An RF matching network sits in an open box that has a floor, two end walls and top lips. It lacks a top and both long sides. This part closes them. The datum is the middle of the box's underside.

- The box is 136 mm wide, 200 mm long and 122 mm high. Along both long sides its upper corners are cut back 2 mm over the top 8 mm, which leaves room for a bend.
- M4 threads in its top lips lie at 50 mm each side of the middle, at −87, −37 and +87 mm along the length.
- Coil and capacitors stand between −24 mm and the +100 mm end wall, and get warm. Air must pass them.
- Up to 300 W at 13.56 MHz flows inside. The field must stay in, and the joint to the box must conduct.
- It comes off for service from above, with other units close beside it.
- Two things hang over it in the cabinet. The motor of the lid hoist is over the +100 mm end, 142 mm above the underside while the lid is down. A switch on a fixed rod is over one long side at +28 mm, 193 mm above the underside.
- 25 a year.

Three missing walls in a row make a channel, so the cover is one strip of 2 mm 5052 aluminium with two bends. It comes off upward once the cables tied to its top are freed and six M4 screws are undone. But the sides must rise 121.5 mm to clear the box, and in the cabinet the way isn't free: with the lid down the motor stops the cover after 18 mm, and with the lid up the switch stops it after 69 mm. So the lid must first be raised and the power locked off, and the switch's holder turned aside on its rod. Afterwards the switch must be set again.

Inside it is 136.4 mm wide at the top, 0.2 mm clear of the box on each side. The sides stop 0.5 mm above the underside, so the box stands on its floor and not on the cover. The sheet stays bare, because paint or anodising would break the contact that closes the screen.

Each side has twelve slots of 40 × 4 mm in a low and a high group, all beside the coil and capacitors. Cool air enters below and warm air leaves above. The wavelength at 13.56 MHz is 22 m, more than 500 times a slot's length, so the slots leak very little.

The joint is the weak spot. With square bends the cover would touch the box only at the lips. Each side would leave a slit 0.2 mm wide down both end walls and along the floor, about 440 mm long, which is eleven times a slot's length and doesn't conduct. So both bends go 1° past square. The model shows the cover free, with its sides leaning in 2.1 mm at their lower edges. On the box they spring against the end walls and the floor, and touch at high spots that break the slit into shorter lengths. The bends may be half a degree out: at 0.5° the sides still lean in 1.1 mm, more than the 0.2 mm that they have to close. When the cover goes on, its lower edges just slip over the cut-back corners of the box, with less than 0.1 mm to spare, and are then drawn apart by hand, about 2 mm each. At 1.5° they lean in 3.2 mm and would land on the corners, so they must be drawn apart from the start, about 3 mm each in all.

The model, in build123d:

```python
"""Match cover."""

from build123d import *

Z = Vector(0, 0, 1)
SIDES = (-1, 1)
CUT = Mode.SUBTRACT
CLEAR = {3: 3.4, 4: 4.5, 5: 5.5, 6: 6.6, 8: 9, 10: 11}
MATCH_W = 136
MATCH_L = 200
MATCH_H = 122
MATCH_T = 2
LIP_SCREW = 13
PARTITION_Y = -24
COVER_SCREW_X = 50
COVER_LEAN = 2.14  # of each side's lower edge while the cover is free: the bends go 1 degree past square, so the sides spring against the box


def seat(origin, axis=Z, x_dir=None):
    """The place whose z runs along axis."""
    return Location(Plane(origin=Vector(origin), x_dir=x_dir, z_dir=axis))


def about(size, middle=0):
    return middle - size / 2, middle + size / 2


def rod(d, starts, way, length, mode=Mode.ADD):
    with Locations(*[seat(start, way) for start in starts]):
        Cylinder(d / 2, length, align=(Align.CENTER, Align.CENTER, Align.MIN), mode=mode)


def drill(d, mouths, way, depth):
    rod(d, mouths, way, depth, CUT)


def fold(line, thickness, plane, width):
    """Sheet bent along a middle line, with inside radii of one thickness."""
    points = [Vector(point) for point in line]
    ways = [(b - a).normalized() for a, b in zip(points, points[1:])]
    normals = [Z.cross(way) for way in ways]
    mitres = [normals[0], *((a + b) / (1 + a.dot(b)) for a, b in zip(normals, normals[1:])), normals[-1]]
    right, left = ([point + mitre * side * thickness / 2 for point, mitre in zip(points, mitres)] for side in SIDES)
    with BuildSketch(plane) as section:
        Polygon(*right, *left[::-1], align=None)
        for k in range(1, len(points) - 1):
            inner, outer = (left, right) if ways[k - 1].cross(ways[k]).Z > 0 else (right, left)
            fillet(section.vertices().sort_by_distance(inner[k])[0], thickness)
            fillet(section.vertices().sort_by_distance(outer[k])[0], 2 * thickness)
    extrude(section.sketch, width / 2, both=True)


def cover_screw_points():
    return [(x, y) for y in (*about(MATCH_L - 2 * LIP_SCREW), PARTITION_Y - LIP_SCREW) for x in about(2 * COVER_SCREW_X)]


side, high = (MATCH_W + MATCH_T) / 2 + 0.2, MATCH_H + MATCH_T / 2
with BuildPart() as cover:
    fold([(COVER_LEAN - side, 0.5), (-side, high), (side, high), (side - COVER_LEAN, 0.5)], MATCH_T, Plane.XZ, MATCH_L)
    drill(CLEAR[4], [(x, y, MATCH_H) for x, y in cover_screw_points()], Z, MATCH_T)
    with BuildSketch(Plane.YZ):
        with Locations((36, 24), (36, 96)):
            with GridLocations(48, 8, 2, 3):
                SlotOverall(40, 4)
    extrude(amount=MATCH_W, both=True, mode=CUT)

result = cover.part
```
